Each end of a servo rotor needs a ring from which metal can be drilled to balance it. The ring also keeps the magnets from creeping endwise. Two a motor, 20,000 a year.

The ring is pressed on a knurled 28 mm shaft seat, against the end of a laminated pack. Measured from the shaft axis, eight magnets lie on that pack between radius 29 and 34. At one end of the pack four round pegs, 2 mm across and 0.25 high, stand on radius 26, evenly spaced; the same ring should serve both ends.

The nearest fixed parts begin at radius 35. Along the shaft there is 2 mm for the ring. It turns at up to 3,000 rpm and gets warm, and must not lead the magnets' flux round their ends.

Steel would short-circuit the magnets at their ends, so the ring is brass: non-magnetic, easy to drill, and dense enough to correct much with a small hole. A flat-bottomed 5 mm spot, 1 mm deep at radius 30, removes 0.17 g, or 5 g mm, and doesn't reach the magnets. It takes a flat-bottomed cutter: a common drill's point is 1.5 mm long, and would go through the ring into a magnet.

A flat washer shape at 20,000 a year is a stamping, from 1.52 sheet. The outside is 66. That covers the magnets from radius 29 to 33, enough to stop them, and stays 2 mm inside the fixed parts. The bore is 27.94, a press of 0.06 on the shaft.

Four holes of 2.5 on radius 26 clear the pack's pegs, so that the ring lies flat. At the other end they are simply empty.

The model, in CadQuery:

```python
"""Balance ring."""

import cadquery as cq

ROTOR_SEAT_D = 28
DIMPLE_D = 2
POLES = 8
KNURL_FIT = 0.06
ROTOR_DIMPLE_R = 26
BALANCE_D, BALANCE_T = 66, 1.52

result = (
    cq.Workplane("XY")
    .circle(BALANCE_D / 2)
    .circle((ROTOR_SEAT_D - KNURL_FIT) / 2)
    .extrude(BALANCE_T)
    .cut(
        cq.Workplane("XY")
        .polarArray(ROTOR_DIMPLE_R, 180 / POLES, 360, 4)
        .circle(DIMPLE_D / 2 + 0.25)  # room for the last sheet's pegs
        .extrude(BALANCE_T)
    )
)
```
